We hang a PET bottle neck down on a small ball valve, and this piece connects them. All heights are from the ball's centre. The valve body, 32 mm across, has its top face at 18 mm and an M20 x 1.5 female thread going 12 mm down from it. The ball's upper seat is 13.9 mm across with its back shoulder at 8 mm; an O-ring 11 x 1.5 lies on that shoulder, round a lip that ends at 9 mm. This piece must guide the seat and press the ring by about a sixth. The waterway is 8 mm. The bottle has a PCO 1881 neck (thread 27.4 x 2.7, bore 21.7 mm) and seals on a flat washer 27 x 21.7 x 2. Users unscrew it by hand for washing. It carries 30 N in a snatch and sees 1 bar. No sample may stay behind when the bottle drains. 10 a year.

Everything here is round and threaded, so I turn it from PVC bar in the body's own 32 mm diameter.

The lower nose screws into the body until the flange meets the top face, which fixes the seat's position without any adjustment. This thread is set in thread sealant, and users hold the neck while they unscrew the bottle: both threads undo the same way, and a sixth of a turn here, 0.25 mm, would halve the squeeze on the rings behind both seats, as the ball floats between them; a third of a turn would take it all. The nose's pocket is 14 mm across with the floor at 9.25 mm. That leaves 1.25 mm for the 1.5 mm ring, a squeeze of 17%. The nose is 17.6 mm across beside the thread, so the wall round the pocket is 1.8 mm.

Above the flange is a cup with the bottle's thread, 7.5 mm of it or nearly three turns, and a relief below where the thread can run out. The washer lies on the cup's flat floor. Inside the washer the floor falls 2.5 mm to the 8 mm port, a slope of about 20°, so the last water runs out. The wall outside the bottle thread is 2.3 mm.

The model, in build123d:

```python
"""Valve neck. Screws on the bottle as its cap would; its nose screws into the body and holds the upper seat, and its floor is a funnel.
z = 0 is the flange's underside, which lies on the body's top face, 18 mm above the ball's centre."""

from build123d import *

LEAD_IN = 0.5
FINISH_THREAD = 27.4
FINISH_BORE = 21.7
VALVE_D = 32
VALVE_OVER = 18
VALVE_ROOM_END = 5.6
PORT_D = 8
SEAT_POCKET_D = 14
SEAT_BACK = 9
SEAT_LIP_L = 1
SMALL_GLAND = 1.25
NECK_THREAD = 20
NECK_THREAD_L = 10
NECK_NOSE_D = 17.6
NECK_FLOOR = 3
NECK_TOP = 14.5
NECK_FUNNEL = 2.5
RELIEF_L, FINISH_RELIEF = 3.15, (27.6, 4)
SEAT_FLOOR = SEAT_BACK - SEAT_LIP_L + SMALL_GLAND


def section(*corners, plane=Plane.XZ):
    """A polygon; on Plane.XZ its corners are (radius, height) for a revolve."""
    with BuildSketch(plane) as sketch:
        with BuildLine():
            Polyline(*corners, close=True)
        make_face()
    return sketch.sketch


NECK_END, NECK_POCKET = VALVE_ROOM_END - VALVE_OVER, SEAT_FLOOR - VALVE_OVER

r, nose, pocket, port, ease = NECK_THREAD / 2, NECK_NOSE_D / 2, SEAT_POCKET_D / 2, PORT_D / 2, (NECK_THREAD - NECK_NOSE_D) / 2
relief, relief_top = FINISH_RELIEF[0] / 2, NECK_FLOOR + FINISH_RELIEF[1]
with BuildPart() as neck:
    revolve(section((port, NECK_POCKET), (pocket, NECK_POCKET), (pocket, NECK_END + LEAD_IN), (pocket + LEAD_IN, NECK_END), (nose, NECK_END), (nose, -NECK_THREAD_L), (r, ease - NECK_THREAD_L),
                    (r, -RELIEF_L), (nose, -RELIEF_L), (nose, 0), (VALVE_D / 2, 0), (VALVE_D / 2, NECK_TOP), (FINISH_THREAD / 2, NECK_TOP), (FINISH_THREAD / 2, relief_top), (relief, relief_top),
                    (relief, NECK_FLOOR), (FINISH_BORE / 2, NECK_FLOOR), (port, NECK_FLOOR - NECK_FUNNEL)), Axis.Z)

result = neck.part
```
